At the top of a vane motor, one piece has to seal the rotor's end and steady the shaft in a 10 x 22 x 6 mm bearing, which takes 195 N sideways. Heights start at the cylinder's upper face. The shaft is 12 mm thick up to z = 1.2 and 10 mm above; the bearing may start at z = 1.5. The piece lies in a 50 mm housing bore and is pressed up against a flat shoulder with 2.4 kN. Above the shoulder, the housing leaves a 28 mm wide room for the bearing, up to z = 7.9; over its lowest 0.5 mm this room is 33 mm wide. A 3 mm pin passes up at x = 20.8.

Five 2 mm vanes rub below, in slots that reach in to an 8 mm radius; they need air from the inlet side, at -42 degrees, to start. Leaked air gathers above the bearing and can reach a 5 mm wide housing pocket at 17.5 mm radius, 110 degrees, above the exhaust side. The rotor is 34.8 mm across and turns in the cylinder's 40 mm bore, whose centre lies at x = -2.5. Quantity: 600 a year.

The housing's shoulder backs the flange, so 2 mm of thickness is enough there. A 27 mm hub rises to 7.5 mm. It leaves 2.5 mm of wall round the bearing, and clears the housing by 0.5 mm at the side and 0.4 mm at the top.

The underside is rubbed by the vanes. The plate is therefore turned from 42CrMo4, hardened and ground on both faces of the flange, with a 0.8 mm fillet at the hub against quench cracks.

The bearing sits in a 21.99 mm press seat. Its lip is relieved by 0.2 mm inside, so only the outer ring bears.

Air that leaks past the shaft must not build up behind the bearing's seals. A 1.5 mm hole at 18.5 mm radius and 110 degrees lets it out beside the rotor, into the exhaust side.

A groove 0.4 mm deep in the underside leads inlet air beneath the vanes. The pin has a 3.1 mm through hole.

The part in build123d (millimetres):

```python
"""Upper end plate."""

import math
from build123d import *

BREAK = 0.4  # cut on the edges at the seams and on the mouths of seats
MOTOR_D = 50
MOTOR_FIT = 0.02
PIN_R = 20.8
PIN_CLEAR = 3.1
INLET_ANGLE = -42
END_BORE = 12.2
UPPER_RELIEF_D = 19
BEARING_RELIEF = 0.2
UPPER_LIP, UPPER_FLANGE, UPPER_HUB_D = 1.5, 2, 27
HUB_FILLET = 0.8  # against quench cracks at the root of each hub
START_R, START_W, START_DEPTH, START_FROM, START_TO = 9.2, 1.5, 0.4, -5, -95  # air under the vanes, alike in both end plates
START_FEED_FROM, START_FEED_R = -70, 18  # its feed is narrower than a vane and crosses it aslant
VENT_D = 1.5
VENT_R = 18.5
VENT_ANGLE = 110
UPPER_BEARING = (10, 22, 6, 13.8)  # 6900
PLATE_FIT = 0.01


def polar(r, angle):
    return r * math.cos(math.radians(angle)), r * math.sin(math.radians(angle))


START_FEED = [polar(START_R, START_FEED_FROM), polar(START_FEED_R, INLET_ANGLE)]
UPPER_H = UPPER_LIP + UPPER_BEARING[2]
MOTOR_R = (MOTOR_D - MOTOR_FIT) / 2
UPPER_SEAT_R = (UPPER_BEARING[1] - PLATE_FIT) / 2
UP = (Align.CENTER, Align.CENTER, Align.MIN)


def rims(part, radius, z):
    """The circular edges of that radius at that height."""
    return [e for e in part.edges().filter_by(GeomType.CIRCLE) if abs(e.radius - radius) < 1e-4 and abs(e.arc_center.Z - z) < 1e-4]


def start_groove():
    """Leads inlet air under the vanes. It is cut in both end plates, so that the air pushes the rotor against neither."""
    with BuildSketch() as groove:
        SlotArc(CenterArc((0, 0), START_R, START_TO, START_FROM - START_TO, mode=Mode.PRIVATE), START_W)
        SlotArc(Line(*START_FEED, mode=Mode.PRIVATE), START_W)
    return groove.sketch


seat = UPPER_SEAT_R
with BuildPart() as plate:
    Cylinder(MOTOR_R, UPPER_FLANGE, align=UP)
    Cylinder(UPPER_HUB_D / 2, UPPER_H, align=UP)
    with Locations((0, 0, UPPER_H)):
        Hole(seat, UPPER_BEARING[2])
        Hole(UPPER_RELIEF_D / 2, UPPER_BEARING[2] + BEARING_RELIEF)  # only the outer ring bears
    Hole(END_BORE / 2)
    chamfer(rims(plate, seat, UPPER_H) + rims(plate, UPPER_HUB_D / 2, UPPER_H) + rims(plate, MOTOR_R, UPPER_FLANGE), BREAK)
    fillet(rims(plate, UPPER_HUB_D / 2, UPPER_FLANGE), HUB_FILLET)
    with Locations((PIN_R, 0)):
        Hole(PIN_CLEAR / 2)
    with Locations(polar(VENT_R, VENT_ANGLE)):
        Hole(VENT_D / 2)
    with BuildSketch():
        add(start_groove())
    extrude(amount=START_DEPTH, mode=Mode.SUBTRACT)

result = plate.part
```
